Two of these arms reach out from a building's wall and carry the beam on which three 10 kV line insulators stand. Measured from the wall's face, an angle rail offers an upright face at 6.5 mm and a level shelf out to 64.5 mm for welding; the insulator beam, 100 mm wide, lies across the arm with its middle at 1,020 mm, a 40 mm square strut rises at 40 degrees to the arm's underside at about 1,047 mm, and a 40 mm square hood stay stands on top at 100 mm. Each arm takes 500 N sideways from the conductors and about 350 N of dead weight, outdoors at -40 to +40 °C, and 160 are made a year.

Weight goes into the strut, but nothing braces the arm sideways, so the side load sizes it. At the root it makes 500 N x 1,013 mm = 507 N m.

A square steel tube of 50 x 50 x 3 mm has a section modulus of about 7,800 mm³ with its rounded corners, which gives 65 MPa in S235. The 50 mm width also leaves 5 mm on each side of the 40 mm strut and stay for their welds.

The tube is sawn square to 1,083.5 mm. It butts against the rail's upright face, rests on the shelf, and ends 20 mm beyond the insulator beam, so that the beam can be welded along both edges. It has no holes. Paint after welding protects the outside; the outer end stays open.

The model, in build123d:

```python
"""Entry arm."""

from build123d import *

LIGHT_WALL = 3
STRIP_T = 1.5
ENTRY_OUT = 1090
ENTRY_ANGLE_T = 5
ARM = 50
ARM_ROOT = STRIP_T + ENTRY_ANGLE_T


def poly(*points):
    return Face(Wire.make_polygon([Vector(*p) for p in points]))


def rect(u0, u1, v0, v1, r=0):
    face = poly((u0, v0), (u1, v0), (u1, v1), (u0, v1))
    return face.fillet_2d(r, face.vertices()) if r else face


def pad(w, h, u=0, v=0, r=0):
    """A rectangle about its middle."""
    return rect(u - w / 2, u + w / 2, v - h / 2, v + h / 2, r)


def hollow(w, h, wall, u=0, v=0):
    """Cold-formed rectangular tube."""
    return Face(pad(w, h, u, v, 2 * wall).outer_wire(), [pad(w - 2 * wall, h - 2 * wall, u, v, wall).outer_wire()])


def extrude_on(plane, sketch, start, end, mode=Mode.ADD):
    faces = sketch if isinstance(sketch, list) else [sketch]
    extrude([plane.offset(min(start, end)) * face for face in faces], abs(end - start), dir=plane.z_dir, mode=mode)


def extrude_y(sketch, y0, y1, mode=Mode.ADD):
    """The sketch is drawn in (x, z)."""
    extrude_on(Plane.XZ, sketch, -y0, -y1, mode)


with BuildPart() as arm:
    extrude_y(hollow(ARM, ARM, LIGHT_WALL), -ENTRY_OUT, -ARM_ROOT)

result = arm.part
```
